A robot's left hand is a fixed gripping shape made in two halves. This is the front half; 5,000 a year.

Datum: elbow axis, x outward, y to the back, z up. The halves meet at y = 0.
- Wrist: bears on a metal plate at z = -37.5. A 2 mm tapping screw comes down through it at x = 0, y = -10 and enters up to 4.5 mm.
- Rear half: offers a pin, 2 mm in diameter and 2 long, at x = 0, z = -49, and a pilot hole for a 2 mm tapping screw at x = 8.5, z = -73.7. The screw comes from the front.
- Grip: props have 10 mm round handles, which lie along y at z = -66 and weigh up to 0.1 kg.
- The forearm's cover slides off over the hand; its clear opening is 26 mm in x and 36 in y.
- Children handle it, and it hits the table when the robot falls.

A hollow half shell suits injection moulding, and PC-ABS takes knocks. The wall is 1.4 mm, the hand 24.6 mm wide and this half 13 mm deep, so the forearm's cover passes over it.

The grip is a bore straight through, in the direction of the mould's pull. With draft it narrows from 10.7 mm in front to 10.4 at the joint, so a 10 mm handle still passes at the tightest place. A 3 mm slot runs from it at a slant to the lower inner corner. Nothing here keeps the handle from sliding lengthways: the bore is at least 0.4 mm too wide to grip it, and the arm swings up to 90 degrees forward and back, which stands the handle on end, so a plain one drops out. The props' designer is therefore asked for two rubber rings on each prop, 9 mm in bore and 2 mm thick, one for each side of the hand, and for 30 mm of straight handle: 26 for the hand and 2 for each ring. On the handle the rings are nearly 14 mm across and don't pass the bore, so one goes on first and the other once the handle is through. The handle stretches a ring by about 8%. With a modulus of 5 MPa and a section of 3.1 mm², the ring's tension is 5 x 0.08 x 3.1 = 1.2 N, and it presses on the handle with 2π x 1.2 = 8 N in all. At a friction of 0.5 the upper ring alone holds about 4 N, and a 0.1 kg prop weighs 1 N.

A pillar in the fingertip corner takes the long countersunk screw, and a post in the wrist has a 2.1 mm hole for the pin. Screw and pin are far apart, so together they stop the halves from turning on each other. The wrist screw has a boss with a 1.6 mm pilot hole, which needs the only slide. With the forearm level, a 0.1 kg prop 28.5 mm from the wrist bends it by just 0.03 N m.

The model, in CadQuery:

```python
"""Left hand shell."""

import math
import cadquery as cq

WALL = 1.4
DRAFT = 0.7
CLEAR = 2.2
PILOT = 1.6
PIN_D, PIN_LONG, PIN_BOSS, PIN_PLAY = 2, 2, 3.8, 0.1  # the rear half's moulded pin locates the two halves
SINK_D, SINK_CONE, SUNK = 4, 4.4, 0.1
BOSS_D = 4.2
CRADLE_OUT = 37.5  # from the elbow axis to the underside of the metal plate
HAND_SCREW_Y = 10
HAND_HALF, HAND_TOP, HAND_TIP, HAND_DEEP, WRIST_HALF = 12.3, -53.5, -77.5, 13, 8
GRIP_Z, GRIP_D, GRIP_SLOT = -66, 10.5, 3
HAND_SCREW, WRIST_PIN = (8.5, -73.7), (0, -49)


def lean(depth, draft=DRAFT):
    return abs(depth) * math.tan(math.radians(draft))


def pad(x0, x1, z0, z1, start, end, r=0, draft=DRAFT):
    """A block along y, its corners rounded by r; with draft it narrows toward the end."""

    def section(by):
        outline = cq.Sketch().rect(x1 - x0 - 2 * by, z1 - z0 - 2 * by)
        return outline.vertices().fillet(r - by) if r else outline

    far = section(lean(end - start, draft)).moved(cq.Location(cq.Vector(0, 0, start - end)))
    return (
        cq.Workplane("XZ", origin=((x0 + x1) / 2, start, (z0 + z1) / 2))
        .placeSketch(section(0), far)
        .loft(ruled=True)
    )


def peg(x, z, d):
    """A round boss or hole from the front face to the joint, where it is narrower."""
    return cq.Workplane(
        obj=cq.Solid.makeCone(
            d / 2, d / 2 - lean(HAND_DEEP), HAND_DEEP, cq.Vector(x, -HAND_DEEP, z), cq.Vector(0, 1, 0)
        )
    )


def hand_body(wall=0):
    """The front half of a left hand, or with wall its hollow."""
    side, wrist, end = HAND_HALF - wall, WRIST_HALF - wall, wall - HAND_DEEP
    half = GRIP_SLOT / 2 + wall
    slot = pad(-25, 0, GRIP_Z - half, GRIP_Z + half, 0, -HAND_DEEP, draft=-DRAFT).rotate(
        (0, 0, GRIP_Z), (0, 1, GRIP_Z), -45
    )
    return (
        pad(-side, side, HAND_TIP + wall, HAND_TOP - wall, 0, end, 3 - wall)
        .union(pad(-wrist, wrist, HAND_TOP - 5, -CRADLE_OUT - wall, 0, end))
        .cut(peg(0, GRIP_Z, GRIP_D + 2 * wall + 0.2))
        .cut(slot)
    )


def hand_half():
    """With a pillar in the tip for the screw, and a post in the wrist for the pin."""
    x, z = HAND_SCREW
    inner = (
        pad(-2.1, 2.1, -CRADLE_OUT - 6.5, -CRADLE_OUT - 0.6, -HAND_DEEP, 2.3 - HAND_SCREW_Y)
        .union(pad(x - 2.3, HAND_HALF + 3, HAND_TIP - 3, z + 2.3, -HAND_DEEP, 0, 2.2))
        .union(peg(*WRIST_PIN, PIN_BOSS + 0.3))
        .intersect(hand_body(WALL / 2))
    )
    top = cq.Workplane("XY", origin=(0, -HAND_SCREW_Y, -CRADLE_OUT))
    return (
        hand_body()
        .cut(hand_body(WALL))
        .union(inner)
        .union(top.circle(BOSS_D / 2).extrude(-1))
        .cut(top.circle(PILOT / 2).extrude(-5.3))
    )


def make_left_hand_shell():
    """The front half, with the screw's head."""
    x, z = HAND_SCREW
    rim = SUNK + (SINK_CONE - SINK_D) / 2 - HAND_DEEP
    # clearance hole for a 90 degree head that lies sunk under the face
    screw = (
        cq.Workplane("XY", origin=(x, 0, z))
        .polyline(
            [
                (0, 0),
                (CLEAR / 2 + lean(HAND_DEEP - 2), 0),
                (CLEAR / 2, 2 - HAND_DEEP),
                (CLEAR / 2, rim + (SINK_D - CLEAR) / 2),
                (SINK_D / 2, rim),
                (SINK_D / 2, -HAND_DEEP - 1),
                (0, -HAND_DEEP - 1),
            ]
        )
        .close()
        .revolve(360, (0, 0), (0, 1))
    )
    pin = (
        cq.Workplane("XZ", origin=(WRIST_PIN[0], 0, WRIST_PIN[1]))
        .circle((PIN_D + PIN_PLAY) / 2)
        .extrude(PIN_LONG + 3)
    )
    return hand_half().cut(screw).cut(pin)


result = make_left_hand_shell()
```
